- Carries one side's running gear on a tracked pool robot.
- Datum: front axle; (y rearward, z up). "Out" is the distance from the robot's centreline. All mm.
- Wheels at (0, 0) and (252, −20) turn on keyed bushings of 16 bore; track middle 170 out, inner edge 151. Hub screws 4.2.
- The motor box's boss, 28 diameter at its tip and drafted 0.7°, ends 147.5 out at (42.4, 0). It must set the gear mesh. A shaft bush in it, flange 26, face 149 out, must not creep out.
- Idler gear, 10.3 bore, at (−41.5, −6.7), 153.5 to 161.5 out.
- Brush bush, 16 outside, at (−37, −28).
- Chassis bosses, 8 diameter, end 147 out at (28, −40), (12, 18), (136, −11), (232, −42), (232, 6); screws 3.5.
- The frame fills an opening in the shell, of radii 64.5 and 44.5 about the front and rear axles.
- The chassis' brim and the foam on it reach in to the plate from 24 to 29 above the front axle, y −56 to 226. Above them the pump sucks on the inside of the shell, and must draw its water through the filter.
- The track's inner face runs round the wheels at radii of 66 and 46, with lugs 3.2 deep inside it, up to 177 out. It mustn't fold inward between the wheels.
- Load: 150 N on one wheel. Chlorinated water.
- 50,000 yearly.

One moulding carries the wheels, the idler and the brush's bush, and fits the drive's boss, so the gear centres come from the tool and not from assembly. Glass-filled PP is stiff and hardly swells in water.

The frame slides over the motor box's boss with 0.15 to 0.17 mm of play on diameter. That fit locates it, and two ribs astride the chassis' middle boss keep it from turning, so the screw holes are 4.5 mm wide and don't fight it. A lip round the shaft keeps the bush in.

The plate is 2.5 mm thick with a rim 10 mm deep. Its edge stands 0.5 mm clear of the shell's opening all round: two mouldings some 360 mm long vary by more than 0.1 mm, and with a gap that small the frame could jam. The rim is 2 mm thick at its inner edge. Above the brim the pump would draw unfiltered water through the gap, some 300 × 0.5 = 150 mm² on each side, and without a seal there the frame misses that need. So the shell's designer is asked for a strip of closed-cell foam, 4 mm thick and 8 mm wide, on the shell's inner wall along the opening, from the brim's foam at the front to the brim's foam at the rear. It overhangs the opening by 2 mm, so the rim, which runs some 6 mm past that wall, squeezes it by 2 − 0.5 = 1.5 mm. Over the lowest 10 mm or so at the front the shell's wall lies deeper than the rim; there the strip turns into the opening, and the rim's edge presses on it. Stubs of 16 mm carry the wheels, hollow from behind to keep the wall even. With 150 N at a lever of 21 mm the root sees 150 × 21 / 365 mm³ = 9 MPa. Ribs behind the plate spread this. Each stub has two lugs that key its bushing.

A ribbed guide between the wheels stands clear of the track's lugs and stops a run that is pushed inward.

CAD program (CadQuery, mm):

```python
"""Left frame.

The origin is on the front axle, 151 mm out from the robot's centreline. x runs to the rear axle, z outward,
and y downward (upward in make_right_frame, before it is mirrored).
FRONT, REAR, BRUSH, PINION and FRAME_SCREWS are places of the robot: y rearward from the front axle, z up from the pool floor.
"""

from math import acos, atan2, cos, degrees, hypot, radians, sin, tan
import cadquery as cq

SIDES = (1, -1)
WALL = 2.5
HIGH = 260
DRAFT = tan(radians(0.7))
AXLE_Z, WHEELBASE = 74, 252
FRONT_R, REAR_R = 66, 46
FRONT, REAR = (0, AXLE_Z), (WHEELBASE, AXLE_Z - FRONT_R + REAR_R)
TRACK_IN = 151
BRUSH = (-37, 46)
PINION = (42.4, AXLE_Z)  # set wide of its mesh, since the track draws the wheel toward it by the play on the stub
SPAN, TILT = hypot(WHEELBASE, REAR[1] - FRONT[1]), atan2(REAR[1] - FRONT[1], WHEELBASE)
BOSS = 7.6
LARGE_PILOT = 3.3
BODY_HALF = 149.5


def polar(r, angle, at=(0, 0)):
    return at[0] + r * cos(radians(angle)), at[1] + r * sin(radians(angle))


def block(x0, x1, y0, y1, z0, z1):
    box = cq.Workplane().box(abs(x1 - x0), abs(y1 - y0), abs(z1 - z0), centered=False)
    return box.translate((min(x0, x1), min(y0, y1), min(z0, z1))).val()


def outline(points, z):
    """A closed wire at height z through (x, y) or (x, y, corner radius)."""
    path, last = cq.Workplane(origin=(0, 0, z)), None
    for before, p, after in zip(points[-1:] + points[:-1], points, points[1:] + points[:1]):
        here = cq.Vector(p[:2])
        start, middle, end = here, None, here
        if len(p) > 2 and p[2]:
            a, b = (cq.Vector(before[:2]) - here).normalized(), (cq.Vector(after[:2]) - here).normalized()
            half = acos(a.dot(b)) / 2
            start, end = here + a * (p[2] / tan(half)), here + b * (p[2] / tan(half))
            middle = here + (a + b).normalized() * (p[2] * (1 / sin(half) - 1))
        if last is None:
            path = path.moveTo(start.x, start.y)
        elif (start - last).Length > 1e-6:
            path = path.lineTo(start.x, start.y)
        if middle is not None:
            path = path.threePointArc((middle.x, middle.y), (end.x, end.y))
        last = end
    return path.close().val()


def disc(r, z0, z1, at=(0, 0)):
    return cq.Workplane(origin=(*at, z0)).circle(r).extrude(z1 - z0).val()


def turned(profile, at=(0, 0)):
    """A round body from its (r, z) outline."""
    return cq.Workplane("XZ", origin=(*at, 0)).polyline(profile).close().revolve(360, (0, 0, 0), (0, 1, 0)).val()


def post(at, root, tip, d):
    """A drafted boss, d across at its tip."""
    return turned([(0, root), (d / 2 + abs(tip - root) * DRAFT, root), (d / 2, tip), (0, tip)], at)


def cored(at, mouth, floor, d):
    """A drafted hole, d across at its mouth."""
    return post(at, mouth, floor, d - 2 * abs(mouth - floor) * DRAFT)


def rectangle(x0, x1, y0, y1, r=0):
    return [(x0, y0, r), (x1, y0, r), (x1, y1, r), (x0, y1, r)]


def grown(points, by):
    """An anticlockwise outline moved outward."""
    out = []
    for before, p, after in zip(points[-1:] + points[:-1], points, points[1:] + points[:1]):
        here = cq.Vector(p[:2])
        u, v = (here - cq.Vector(before[:2])).normalized(), (cq.Vector(after[:2]) - here).normalized()
        m, n = cq.Vector(u.y, -u.x), cq.Vector(v.y, -v.x)
        moved = here + (m + n) * (by / (1 + m.dot(n)))
        out.append((moved.x, moved.y, max(p[2] + (by if u.cross(v).z > 0 else -by), 0.3) if len(p) > 2 and p[2] else 0))
    return out


def tapered(points, *levels):
    """A body through one outline at levels of (z, growth)."""
    return cq.Solid.makeLoft([outline(grown(points, by), z) for z, by in levels], True)


def drafted(points, root, tip, by=0):
    """A body with that outline at its tip, and wider at its root."""
    return tapered(points, (root, by + abs(tip - root) * DRAFT), (tip, by))


def rib(a, b, root, tip, thick=1.4):
    run = cq.Vector(b) - cq.Vector(a)
    place = cq.Location((*a, 0), (0, 0, 1), degrees(atan2(run.y, run.x)))
    return drafted(rectangle(0, run.Length, -thick / 2, thick / 2), root, tip).moved(place)


def group(*bodies):
    """Bodies to be joined or cut together."""
    return cq.Workplane().newObject(bodies)


PLATE_OUT = BODY_HALF - TRACK_IN
PLATE_IN, FLANGE_IN = PLATE_OUT - WALL, PLATE_OUT - 10
MODULE = 1.5
WHEEL_TEETH = 42
PINION_TEETH = 14
GEAR_IN, GEAR_OUT, IDLER_TO_BRUSH = 2.5, 10.5, 21.8
BUSH_OD = 16
BUSH_LONG = 12
BUSH_SEAT = 1.3
STUB_R, STUB_STEP, STUB_TIP, STUB_FILLET, IDLER_R = 8, 19, 32, 1.5, 5
FRAME_SCREWS, FRAME_HOLE = [(28, 34), (12, 92), (136, 63), (232, 32), (232, 80)], 4.5  # wide, since the frame is located by the motor box
GUIDE_OUT, GUIDE_HOLLOW, GUIDE_RIB = 26, 3, 1.7
GUIDE_SLOT, GUIDE_BARS = rectangle(72, 198, -7.5, 7.5, 7.5), (106, 126, 146, 166)
GUIDE_WINDOW = [(101, 17.5, 5), (183, 17.5, 22), (198, 37.5, 6), (73, 48.5, 4)]
GLAND_D = 28


def on_side(point):
    """A (y, z) place of the robot in the coordinates of the running gear."""
    y, z = point[0] - FRONT[0], point[1] - FRONT[1]
    return y * cos(TILT) + z * sin(TILT), z * cos(TILT) - y * sin(TILT)


def bearing_of(a, b):
    return degrees(atan2(b[1] - a[1], b[0] - a[0]))


GEAR_CENTRES = MODULE * (WHEEL_TEETH + PINION_TEETH) / 2
PINION_AT, BRUSH_AT, REAR_AT = on_side(PINION), on_side(BRUSH), (SPAN, 0)
IDLER_AT = polar(GEAR_CENTRES, bearing_of((0, 0), BRUSH_AT) - degrees(acos((GEAR_CENTRES ** 2 + hypot(*BRUSH_AT) ** 2 - IDLER_TO_BRUSH ** 2) / (2 * GEAR_CENTRES * hypot(*BRUSH_AT)))))


def loop(out, z):
    """The path round both wheels at height z, moved outward."""
    spread = degrees(acos((FRONT_R - REAR_R) / SPAN))
    front = [polar(FRONT_R + out, a) for a in (spread, 180, -spread)]
    rear = [polar(REAR_R + out, a, REAR_AT) for a in (-spread, 0, spread)]
    return (
        cq.Workplane(origin=(0, 0, z))
        .moveTo(*front[0])
        .threePointArc(front[1], front[2])
        .lineTo(*rear[0])
        .threePointArc(rear[1], rear[2])
        .close()
        .val()
    )


STUB_RIBS = {(0, 0): ((-70, 63), (-105, 63), (-138, 30), (-167, 63), (165, 63), (110, 22), (5, 26.4), (-30, 85)),
             REAR_AT: ((-75, 43), (-105, 43), (-160, 62), (180, 100), (160, 62), (100, 43), (65, 43), (20, 43), (-25, 43))}  # angle and reach
RIB_IN, CLOCK_AT = FLANGE_IN + 0.5, on_side(FRAME_SCREWS[2])  # two ribs hold the chassis' middle boss between them


def guide_ring(points):
    high = GUIDE_OUT + 1
    outer = drafted(points, PLATE_OUT - 0.5, high, GUIDE_RIB / 2)
    return outer.cut(drafted(points, high + 0.5, PLATE_OUT - 1, -GUIDE_RIB / 2 - 0.35))


def make_right_frame():
    frame = cq.Workplane(obj=cq.Solid.makeLoft([loop(-2.13, FLANGE_IN), loop(-2, PLATE_OUT)], True))  # 0.5 mm clear of the shell's opening
    frame = frame.cut(cq.Solid.makeLoft([loop(-4.1, FLANGE_IN), loop(-4.25, PLATE_IN)], True))

    # the ribbed track guide between the wheels
    sweep = 45 ** 2 / (2 * GUIDE_HOLLOW)
    guide = cq.Workplane(obj=guide_ring(GUIDE_WINDOW))
    for u in GUIDE_BARS:
        guide = guide.union(rib((u, 7.5), (u, 48.3 - (u - 73) * 11 / 125), PLATE_OUT - 0.5, GUIDE_OUT + 1, GUIDE_RIB))
    hollow = (
        cq.Workplane()
        .cylinder(SPAN, sweep)
        .rotate((0, 0, 0), (0, 1, 0), 90)
        .translate((SPAN / 2, 0, GUIDE_OUT - GUIDE_HOLLOW + sweep))
    )
    guide = guide.mirror("XZ", union=True).union(group(guide_ring(GUIDE_SLOT))).cut(hollow)
    frame = frame.union(guide)

    for at in ((0, 0), REAR_AT):  # stub axles with two lugs for the bushing
        frame = (
            frame
            .union(group(post(at, PLATE_IN, STUB_STEP, 2 * STUB_R), post(at, STUB_STEP - 1, STUB_TIP, 8.6)))
            .union(group(turned([(0, PLATE_OUT), (STUB_R + STUB_FILLET, PLATE_OUT), (STUB_R, PLATE_OUT + STUB_FILLET), (0, PLATE_OUT + STUB_FILLET)], at)))
            .union(group(*(block(at[0] + s * 12.6, at[0] + s * 15.6, -1.5, 1.5, PLATE_IN, PLATE_OUT + 2.8) for s in SIDES)))
            .union(group(post(at, PLATE_IN + 0.5, FLANGE_IN, 2 * STUB_R)))
            .union(group(*(rib(polar(6, a, at), polar(reach, a, at), PLATE_IN + 0.5, RIB_IN, 1.7) for a, reach in STUB_RIBS[at])))
            .cut(group(post(at, FLANGE_IN - 1, STUB_STEP - WALL, 2 * (STUB_R - 3)), cored(at, STUB_TIP, STUB_STEP - WALL, LARGE_PILOT)))
        )

    frame = frame.union(group(post(IDLER_AT, PLATE_IN, GEAR_IN - 0.3, 13.5), post(IDLER_AT, 0, GEAR_OUT + 0.3, 2 * IDLER_R)))
    frame = frame.cut(group(post(IDLER_AT, RIB_IN - 1, -0.3, 8.4), cored(IDLER_AT, GEAR_OUT + 0.3, -0.3, LARGE_PILOT)))
    frame = frame.union(group(
        post(BRUSH_AT, PLATE_IN, BUSH_SEAT, 21),
        post(BRUSH_AT, PLATE_OUT, BUSH_SEAT + 1 - BUSH_LONG, 20.6),
        post(PINION_AT, PLATE_OUT, FLANGE_IN + 1.3, GLAND_D + 5),
    ))
    clock_ribs = [CLOCK_AT[1] + s * (BOSS / 2 + 1.2) for s in SIDES]
    frame = frame.union(group(*(rib((CLOCK_AT[0] - 6, y), (CLOCK_AT[0] + 6, y), PLATE_IN + 0.5, PLATE_IN - 4, 1.7) for y in clock_ribs)))

    r = GLAND_D / 2 + 0.06  # it slides onto the motor box's boss, which sets the pinion's mesh
    frame = frame.cut(group(turned([(0, PLATE_OUT), (r, PLATE_OUT), (r + 0.08, FLANGE_IN + 2.1), (r + 0.8, FLANGE_IN + 1.3), (0, FLANGE_IN + 1.3)], PINION_AT)))
    frame = frame.union(group(turned([(9, PLATE_OUT), (r + 2.3, PLATE_OUT), (r + 2.2, PLATE_OUT + 2), (9.1, PLATE_OUT + 2)], PINION_AT)))  # keeps the shaft's bush in
    return frame.cut(group(disc(BUSH_OD / 2 - 0.04, -HIGH, HIGH, BRUSH_AT), *(disc(FRAME_HOLE / 2, -HIGH, 0, on_side(p)) for p in FRAME_SCREWS)))


result = make_right_frame().mirror("XZ")
```
